We need the housing of a small work lamp, 1,000 a year. It holds mains wiring, so it must be touch-safe and must not feed a flame.

Distances run forward from the feet of the lamp holder, along the bulb's axis. The feet take two 2.9 mm tapping screws, 30 mm apart. The 5 W LED bulb is 50 mm across and ends at 80. In front, a screw-on ring with an M68x1.5 inside thread carries the glass, whose back lies 10 mm from the ring's rear edge. A gooseneck holds the lamp from the side by a hollow M12x1 stud with two flats 11 mm apart, a 27 mm collar and an inside nut 18 mm across flats. The lamp must not turn on it. A snap-in rocker switch needs a 13 x 19.2 mm opening at the back and 13 mm of depth. Dust, no coolant.

Mains inside and a shape full of openings point to a moulded plastic shell. ABS V0 insulates and puts itself out, and 1,000 a year keeps one mould in use.

The bulb sets the length. The ring seats at 70.5 mm, which puts the glass at 80.5, half a millimetre ahead of the bulb. The male thread is 9.5 mm long, so the ring closes on the rim first. From there a fluted cone with 2.2 mm walls narrows to the back, drafted so that the core pulls out through the mouth.

Two bosses 9.3 mm high carry the holder's feet. The back has the switch's opening and four 2.5 mm slots to let heat out.

On one side the flutes give way to a flat pad, the seat for the gooseneck's collar. With the pad 29 mm from the axis, the cone would swell about 0.2 mm past it under the collar's front edge, and the collar would rock; so the pad stands 0.4 mm further out, at 29.4. Its hole has flats 11.2 mm apart, which stop the lamp turning. The hole needs a slide in the mould, and the thread two jaws.

The part in build123d (millimetres):

```python
"""Lamp shell.

z runs forward from the shell's back; the feet of the lamp holder, from which the brief measures, stand at z = 11.5.
"""

from math import radians, tan
from build123d import *

DRAFT = tan(radians(1))
LAMP_RIM_R, LAMP_RIM_Z, LAMP_RIM_W, LAMP_L, LAMP_WALL, LAMP_THREAD = 34.6, 82, 3, 110, 2.2, 68
LAMP_PAD_R = 29.4  # at the gooseneck's hole; the cone stays below the pad as far as the collar reaches
LAMP_PAD_W = 28
LAMP_PAD_Z = 10
LAMP_NECK_Z = 43
LAMP_FLUTES, LAMP_FLUTE_PITCH, LAMP_FLUTE_R, LAMP_EDGE, LAMP_ROOT_R = 9, 30, 7, 2.8, 0.5
LAMP_ROWS = [(0, 22.5, 0.1), (22, 24, 0.6), (43, 27, 1.8), (62, 30.5, 3), (LAMP_RIM_Z, 34.4, 4)]  # z, radius, depth of the flutes
HOLDER_SEAT_Z = 11.5
HOLDER_HOLES = 30
ROCKER_HOLE = (13, 19.2)
LAMP_THREAD_L = 9.5
NECK_D = 23
NECK_THREAD = 12
NECK_FLATS = 11
STANDING = (Align.CENTER, Align.CENTER, Align.MIN)
NECK_HOLE_D = NECK_THREAD + 0.5


def nearest(shapes, *points):
    """Of these corners or edges, the one at each point."""
    return [shapes.sort_by_distance(point)[0] for point in points]


def turned(*profile, mode=Mode.ADD):
    """Revolves the outline (radius, z) about z."""
    with BuildSketch(Plane.XZ) as section:
        Polygon(*profile, align=None)
    revolve(section.sketch, Axis.Z, mode=mode)


def ring(outside, bore, z0, z1, edge=0.4):
    """A ring or plug with its outer edges broken."""
    r = outside / 2
    turned((bore / 2, z0), (r - edge, z0), (r, z0 + edge), (r, z1 - edge), (r - edge, z1), (bore / 2, z1))


def lamp_section(z, radius, depth, inset):
    """Inside, the ribs between the flutes stay within the threaded mouth."""
    crest = min(radius - inset, lamp_mouth(z, inset) - 2 * LAMP_ROOT_R - 0.2) if inset else radius
    with BuildSketch(Plane.XY.offset(max(z, inset))) as section:
        Circle(crest)
        with PolarLocations(radius - depth + LAMP_FLUTE_R, LAMP_FLUTES, 90 - LAMP_FLUTES // 2 * LAMP_FLUTE_PITCH, LAMP_FLUTES * LAMP_FLUTE_PITCH):
            Circle(LAMP_FLUTE_R + inset, mode=Mode.SUBTRACT)
        fillet(section.vertices(), 3 - inset)
    return section.sketch


def lamp_mouth(z, inset):
    return LAMP_THREAD / 2 - inset + (z - LAMP_RIM_Z) * DRAFT


def lamp_body(inset):
    """The fluted cone with its rim, and the flat pad that takes the gooseneck; with an inset, the room inside it."""
    step = LAMP_RIM_Z - LAMP_RIM_W + inset
    rim = [(lamp_mouth(z, inset), z) for z in (step, LAMP_L)] if inset else [(LAMP_RIM_R - 0.1, step), (LAMP_RIM_R, LAMP_RIM_Z)]
    with BuildPart() as body:
        loft([lamp_section(*row, inset) for row in LAMP_ROWS])
        fillet(body.faces().sort_by(Axis.Z)[0].edges(), LAMP_EDGE - inset)
        turned((0, step), *rim, (0, rim[1][1]))
        shoulder = nearest(body.faces(), (0, -rim[0][0] + 0.2, step))[0]
        fillet(shoulder.edges() if inset else shoulder.inner_wires().edges(), LAMP_ROOT_R)
        with BuildPart() as pad:
            with BuildSketch(Plane.XY.offset(LAMP_PAD_Z + inset)) as section:
                Rectangle(LAMP_PAD_W - 2 * inset, LAMP_PAD_R - inset - (LAMP_NECK_Z - LAMP_PAD_Z - inset) * DRAFT, align=(Align.CENTER, Align.MAX))
                fillet(section.vertices(), 3 - inset)
            extrude(amount=LAMP_RIM_Z - LAMP_RIM_W - LAMP_PAD_Z + 1, taper=-1)
            fillet(pad.faces().sort_by(Axis.Z)[0].edges(), LAMP_ROOT_R if inset else 1.5)
        if not inset:
            fillet(body.edges(Select.NEW), 1)
    return body.part


def neck_hole():
    """Its two flats keep the lamp from turning on the gooseneck."""
    with BuildSketch(Plane.XZ) as hole:
        with Locations((0, LAMP_NECK_Z)):
            Circle(NECK_HOLE_D / 2)
            Rectangle(NECK_FLATS + 0.2, NECK_D, mode=Mode.INTERSECT)
    return hole.sketch


with BuildPart() as shell:
    add(lamp_body(0))
    ring(LAMP_THREAD, 0, LAMP_RIM_Z - 1, LAMP_RIM_Z + LAMP_THREAD_L)
    fillet(nearest(shell.edges(), (0, LAMP_THREAD / 2, LAMP_RIM_Z)), LAMP_ROOT_R)
    add(lamp_body(LAMP_WALL), mode=Mode.SUBTRACT)
    for side in (-1, 1):  # bosses for the lamp holder
        with Locations((side * HOLDER_HOLES / 2, 0, LAMP_WALL)):
            Cone(3.1, 3, HOLDER_SEAT_Z - LAMP_WALL, align=STANDING)
            fillet(shell.edges(Select.LAST).sort_by(Axis.Z)[0], LAMP_ROOT_R)
            Cone(1.1, 1.2, HOLDER_SEAT_Z - LAMP_WALL, align=STANDING, mode=Mode.SUBTRACT)
    with BuildSketch():  # the rocker's opening, and the vents
        RectangleRounded(*ROCKER_HOLE, 0.6)
        for angle in (35, 125, 215, 305):
            with BuildLine(mode=Mode.PRIVATE):
                arc = CenterArc((0, 0), 16, angle - 10, 40)
            SlotArc(arc, 2.5)
    extrude(amount=LAMP_WALL, mode=Mode.SUBTRACT)
    extrude(neck_hole(), LAMP_RIM_R, mode=Mode.SUBTRACT)

result = shell.part
```
